Seat for one motor at the tip of a drone's arm. The frame has six, so 1,800 a year.

Datum: the motor's axis; u outward along the arm, v across.
- Motors are up to 46 mm across, with four screws on any circle from 19 mm (M3) to 30 mm (M4), fitted from below. The shaft end below the motor is up to 9 mm across.
- It lies on two clamps, each 38 mm wide and 6 mm long, at u = ±22.
- M3 button screws, heads 5.7 mm across, hold it at (±22, ±15.5).
- M3 screws at (±22, 0) centre the clamps. The motor may cover these and must still lie flat.
- Load: 30 N upward at the motor; 100 N sideways when someone grabs it.
- Outdoors.

A flat plate on two supports 44 mm apart is enough here. It is routed from 3 mm phenolic laminate. Across the middle, holes leave about 18 mm of width, so 30 N × 44 mm / 4 on 27 mm³ gives 12 MPa.

The thickness also lets the two centring screws be countersunk. Their heads lie partly under the rim of a 46 mm motor, and the 1.6 mm cone leaves 1.4 mm of straight hole. The button heads stand about 1 mm outside the motor's rim.

Eight radial slots, 3.2 mm wide, cover the M3 circles from 19 mm outward. Each ends in a 4.2 mm hole on the 30 mm circle for M4. Eight instead of four lets the motor be turned in steps of 45°. A 9.5 mm hole clears the shaft.

The body is a 39 mm strip that swells to 46 mm round the motor. Outboard it ends in a loop round a 14 × 26 mm opening, 46.5 mm from the axis.

The model, in build123d:

```python
"""Motor plate."""

from math import hypot
from build123d import *

M3_CLEAR = 3.2
SUNK_HEAD_D = 6
SUNK_HEAD_RIM = 0.2
MOTOR_PLATE_T = 3
TIP_W, TIP_END, TIP_BULGE_D, TIP_BLEND, TIP_CORNER = 39, 26, 46, 20, 1.5
NOSE_END, NOSE_R, NOSE_CORNER = 46.5, 40, 10
LOOP_U, LOOP, LOOP_CORNER = 34.5, (14, 26), 3.5
SHAFT_HOLE_D = 9.5
MOTOR_SLOTS, M3_CIRCLE, M4_CIRCLE, M4_CLEAR = 8, 19, 30, 4.2  # motor patterns from 19 mm (M3) to 30 mm (M4)
CLAMP_U, CLAMP_V = 22, 15.5
CLAMP_US = (-CLAMP_U, CLAMP_U)
TIP_SCREWS = [(u, v) for u in CLAMP_US for v in (-CLAMP_V, CLAMP_V)]


def tip_outline(end):
    """A strip from the inboard clamp out to end, with a round seat for the motor."""
    with BuildSketch() as outline:
        with Locations((-TIP_END, 0)):
            Rectangle(TIP_END + end, TIP_W, align=(Align.MIN, Align.CENTER))
        Circle(TIP_BULGE_D / 2)
        fillet([p for p in outline.vertices() if abs(hypot(p.X, p.Y) - TIP_BULGE_D / 2) < 0.01], TIP_BLEND)
        fillet([p for p in outline.vertices() if abs(abs(p.X) - TIP_END) < 0.01], TIP_CORNER)
    return outline.sketch


with BuildPart() as plate:
    with BuildSketch() as outline:
        add(tip_outline(NOSE_END))
        with Locations((NOSE_END - NOSE_R, 0)):
            Circle(NOSE_R, mode=Mode.INTERSECT)
        fillet([p for p in outline.vertices() if p.X > LOOP_U and abs(p.Y) > 1], NOSE_CORNER)
        with Locations((LOOP_U, 0)):
            RectangleRounded(*LOOP, LOOP_CORNER, mode=Mode.SUBTRACT)
        with PolarLocations((M3_CIRCLE + M4_CIRCLE) / 4, MOTOR_SLOTS):
            SlotCenterToCenter((M4_CIRCLE - M3_CIRCLE) / 2, M3_CLEAR, mode=Mode.SUBTRACT)
        with PolarLocations(M4_CIRCLE / 2, MOTOR_SLOTS):
            Circle(M4_CLEAR / 2, mode=Mode.SUBTRACT)
    extrude(amount=MOTOR_PLATE_T)
    Hole(SHAFT_HOLE_D / 2)
    with Locations(*TIP_SCREWS):
        Hole(M3_CLEAR / 2)
    with Locations(*[(u, 0, MOTOR_PLATE_T) for u in CLAMP_US]):
        CounterSinkHole(M3_CLEAR / 2, SUNK_HEAD_D / 2 + SUNK_HEAD_RIM, counter_sink_angle=90)

result = plate.part
```
